- One of two upright supports that carry the steered drive unit of a 6-tonne driverless truck.
- Datum: the steering axis, at the top of the chassis floor plate.
- The drive unit hangs from a plate 400 long and 590 wide, whose underside lies 464 above the datum. Along each of its 400 edges, 267.5 from the axis, it has holes of 13.5 at 60 and 165 fore and aft, and a locating hole of 10.2 abreast of the axis.
- The unit must return to the same steering zero after removal.
- The gearbox sweeps a radius of 230; ballast starts 299 from the centreline.
- A chassis cross wall stands 380 ahead of the axis.
- Load on each support: 19 kN upward; when the wheel is steered across, up to 26 kN upward with 5 kN sideways at the top.
- 80 a year.

The sideways push governs strength. 5 kN at the top of a 464 high wall is 2.3 kN m at the floor, and a plate 580 long and 25 thick has 60,400 mm³, so 38 MPa. The thickness also serves the bolts: an M12 thread in the top edge keeps 6.5 mm of steel on each side. The wall fits between the gearbox's sweep and the ballast.

It is laser-cut S355, running from the cross wall to the rear edge of the drive plate, and welded to wall and floor. A laser edge is no seat for a steering bearing, so the blank is cut with an allowance and its top edge is milled. Four 9 mm holes, 70 below that edge, clamp it for milling.

Welding moves plates, so the four M12 threads and the 10 mm dowel hole are made afterwards, through one jig for both walls. It moves the milled edges too, and a bearing plate bolted down on uneven edges would warp. So the drive plate is first set down loose, and any gap of more than 0.1 mm between it and a wall is filled with shims at the bolts. Together, the two walls' dowels restore the steering's zero.

The model, in FreeCAD:

```python
"""Drive wall. Its top edge is milled, and is drilled and tapped after welding.

It is drawn lying flat: x runs rearward, with the steering axis at 1290; y runs up, with the top of the chassis floor at 55; z is the thickness.
"""

import FreeCAD as App
import Part
from FreeCAD import Vector

CLEARANCE = 40
FLOOR_T = 15
FLOOR_TOP = CLEARANCE + FLOOR_T
WALL_T = 10
BATTERY_WALL_X = 900
DRIVE_X = 1290
WHEEL_D = 400
GEAR_Z = WHEEL_D + 50
GEAR_W = 35
GEAR_BOSS_H = 3
SLEW_W = 35
SLEW_Z = GEAR_Z + GEAR_W + GEAR_BOSS_H
PLATE_LENGTH = 400
PLATE_SEAT = 4
PLATE_Z = SLEW_Z + SLEW_W - PLATE_SEAT
DRIVE_WALL_T = 25
PLATE_BOLTS_X = (-165, -60, 60, 165)
PLATE_DOWEL_D, PLATE_DOWEL_L, DOWEL_OUT = 10, 30, 12  # two dowels keep the steering's zero when the drive unit is refitted
DRIVE_WALL_CLAMPS = [(x, PLATE_Z - 70) for x in (980, 1130, 1280, 1430)]  # hold the wall while it is milled
PITCH = {3: 0.5, 4: 0.7, 5: 0.8, 6: 1, 8: 1.25, 10: 1.5, 12: 1.75, 14: 2, 16: 2, 20: 2.5, 24: 3}
CLEAR = {3: 3.4, 4: 4.5, 5: 5.5, 6: 6.6, 8: 9, 10: 11, 12: 13.5, 14: 15.5, 16: 17.5, 20: 22}
FAR = Vector(0, 1, 0)


def drill(shape, d, depth, points, way):
    """Holes from those points into a face that looks that way."""
    for point in points:
        shape = shape.cut(Part.makeCylinder(d / 2, depth, point, -way))
    return shape


def drill_blind(shape, d, depth, points, way):
    """A hole that ends in the drill's point."""
    shape = drill(shape, d, depth, points, way)
    for point in points:
        shape = shape.cut(Part.makeCone(d / 2, 0, 0.3 * d, point - way * depth, -way))
    return shape


def tap_blind(shape, d, depth, points, way):
    """Thread to that depth, and the tap drill three pitches further."""
    shape = drill(shape, d, depth, points, way)
    return drill_blind(shape, d - PITCH[d], depth + 3 * PITCH[d], points, way)


allowance = 0

x0 = BATTERY_WALL_X + WALL_T
wall = Part.makeBox(
    DRIVE_X + PLATE_LENGTH / 2 - x0,
    PLATE_Z + allowance - FLOOR_TOP,
    DRIVE_WALL_T,
    Vector(x0, FLOOR_TOP, 0),
)
wall = drill(wall, CLEAR[8], DRIVE_WALL_T, [Vector(x, y, DRIVE_WALL_T) for x, y in DRIVE_WALL_CLAMPS], Vector(0, 0, 1))
if not allowance:
    wall = tap_blind(wall, 12, 20, [Vector(DRIVE_X + x, PLATE_Z, DRIVE_WALL_T / 2) for x in PLATE_BOLTS_X], FAR)
    wall = drill_blind(wall, PLATE_DOWEL_D, PLATE_DOWEL_L - DOWEL_OUT + 3, [Vector(DRIVE_X, PLATE_Z, DRIVE_WALL_T / 2)], FAR)

result = wall
Part.show(result)
```
